Through this part the user of a centrifuge sees whether the rotor stands still before opening the lid by hand after a power cut. It fills a 26.3 mm hole in the lid, which is 3 mm thick, and ends flush with the lid's outer face so that both can be wiped with 70% ethanol; 5.3 mm below that face, the liner under the lid offers a level ring, 25 to 30 mm across, to carry it. Fragments of a broken rotor may strike it from below, a finger may press it from above, the room is at 5 to 40 °C, and the yearly number is 3,000.

The window must be clear, flush and hard to knock out upward. Polycarbonate is clear and tough, and injection moulding in a polished mould gives the flange and the optical faces in one shot.

The shape is a shallow cup turned upside down. A flange 32 mm across rests on the liner's ring, where it is bonded. It is 5.7 mm wider than the lid's hole, so a blow from below drives it against the lid and not out through it. A finger's press goes straight down into the ring.

The top is 25.9 mm across, which leaves 0.2 mm all round in the hole, and stands 5.3 mm above the ring, flush with the lid. A solid plug of that height would cool slowly and sink, so face, side and flange are each about 2 mm thick. The gate is at the flange's edge, hidden under the lid.

The model, in build123d:

```python
"""Window. z = 0 is the lid's inner face, 3 mm below its outer face; z points up, out of the lid."""

from build123d import *

WALL = 3
WINDOW_D = 26
WINDOW_FOOT = 2.3


def turned(*points):
    """A solid of revolution about z through (r, z), or (r, z, corner radius)."""
    with BuildPart() as part:
        with BuildSketch(Plane.XZ) as section:
            Polygon(*[p[:2] for p in points], align=None)
            for r, z, radius in (p for p in points if len(p) == 3):
                fillet(section.vertices().sort_by_distance((r, z))[0], radius)
        revolve(axis=Axis.Z)
    return part.part


r = WINDOW_D / 2

result = turned((0, WALL - 2), (r - 2.2, WALL - 2, 0.5), (r - 2, -WINDOW_FOOT), (r + 3, -WINDOW_FOOT), (r + 2.95, -0.3), (r, -0.3), (r - 0.05, WALL, 0.4), (0, WALL))
```
